A cart's front wheels must stay 64 mm ahead of their swivel axes, or the cart could tip under its load, so each swivel castor needs something that keeps it from turning. From the swivel axis, two M10 bolts of the castor's top plate lie 52.5 mm behind, 80 mm apart, and can be lengthened. The top plate's underside is 195 mm above the floor, and spacer sleeves of 11 × 18 × 35 mm can go on the bolts. The fork's legs are 48 mm apart inside. At 154 to 160 mm above the floor they reach 37 mm behind the axis, and the tyre begins 34 mm ahead of it. The fork's crown is at 172 mm. A scrubbing wheel turns the fork with up to 60 N·m, and 1 degree of play is acceptable. Forty are needed a year.

The castor's own bolts give a fixed hold, and the gap between the fork's legs gives something to block. A flat T-shaped plate joins the two, laser cut from 6 mm S235.

Its crossbar is 102 × 22 mm, with two 11 mm holes for the M10 bolts. A 35 mm sleeve on each bolt, clamped between the top plate and the crossbar, holds the lock at 154 to 160 mm above the floor, below the fork's crown. The tongue is 47.4 mm wide, 0.6 mm less than the gap. It reaches forward to 14.5 mm behind the axis, so it overlaps the legs by about 22 mm and stays 48 mm clear of the tyre.

With 0.3 mm free on each side, the leg's end touches after 0.3 / 37 rad, about half a degree. There, 60 N·m makes 1.6 kN, which the plate takes in its own plane, where it is stiffest. The tongue's corners have a 3 mm radius.

The part in FreeCAD (millimetres):

```python
"""Castor lock. Its tongue stands between the legs of a front fork, so that the wheel stays ahead of the kingpin for good.

The origin is on the swivel axis at the lock's underside, 154 mm above the floor; y points to the rear.
"""

import FreeCAD as App
import Part
from FreeCAD import Vector

CLEAR = {3: 3.4, 4: 4.5, 5: 5.5, 6: 6.6, 8: 9, 10: 11, 12: 13, 16: 17.5}
PLATE_T = 6
BEND_R = 3
CASTOR_BOLTS = (80, 105)
CASTOR_M = 10
WHEEL_W = 40
CASTOR_HOLES = [(i * CASTOR_BOLTS[0] / 2, j * CASTOR_BOLTS[1] / 2) for i in (-1, 1) for j in (-1, 1)]
FORK_GAP_X = WHEEL_W / 2 + 4
LOCK_W = 22
LOCK_TONGUE = 38
LOCK_PLAY = 0.6
LOCK_HOLES = [(x, y) for x, y in CASTOR_HOLES if y > 0]


def bore(d, start, end, at):
    """Round holes, from start to end along z."""
    return [Part.makeCylinder(d / 2, end - start, Vector(x, y, start)) for x, y in at]


def slot(length, width, at, start, end):
    """A slot of overall length along x, from start to end along z."""
    x, y = at
    r = width / 2
    c = length / 2 - r
    a, b = Vector(x - c, y - r, start), Vector(x + c, y - r, start)
    d, e = Vector(x + c, y + r, start), Vector(x - c, y + r, start)
    outline = Part.Wire([
        Part.LineSegment(a, b).toShape(),
        Part.Arc(b, Vector(x + c + r, y, start), d).toShape(),
        Part.LineSegment(d, e).toShape(),
        Part.Arc(e, Vector(x - c - r, y, start), a).toShape(),
    ])
    return Part.Face(outline).extrude(Vector(0, 0, end - start))


half, y = FORK_GAP_X - LOCK_PLAY / 2, CASTOR_BOLTS[1] / 2
lock = slot(CASTOR_BOLTS[0] + LOCK_W, LOCK_W, (0, y), 0, PLATE_T)

tongue = Part.makeBox(2 * half, LOCK_TONGUE, PLATE_T, Vector(-half, y - LOCK_TONGUE, 0))
# the two upright edges at the tongue's free end
corners = [e for e in tongue.Edges
           if e.BoundBox.ZLength > PLATE_T / 2 and e.CenterOfMass.y < y - LOCK_TONGUE / 2]
tongue = tongue.makeFillet(BEND_R, corners)

lock = lock.fuse(tongue).removeSplitter()
lock = lock.cut(bore(CLEAR[CASTOR_M], 0, PLATE_T, LOCK_HOLES))

result = lock
Part.show(result)
```
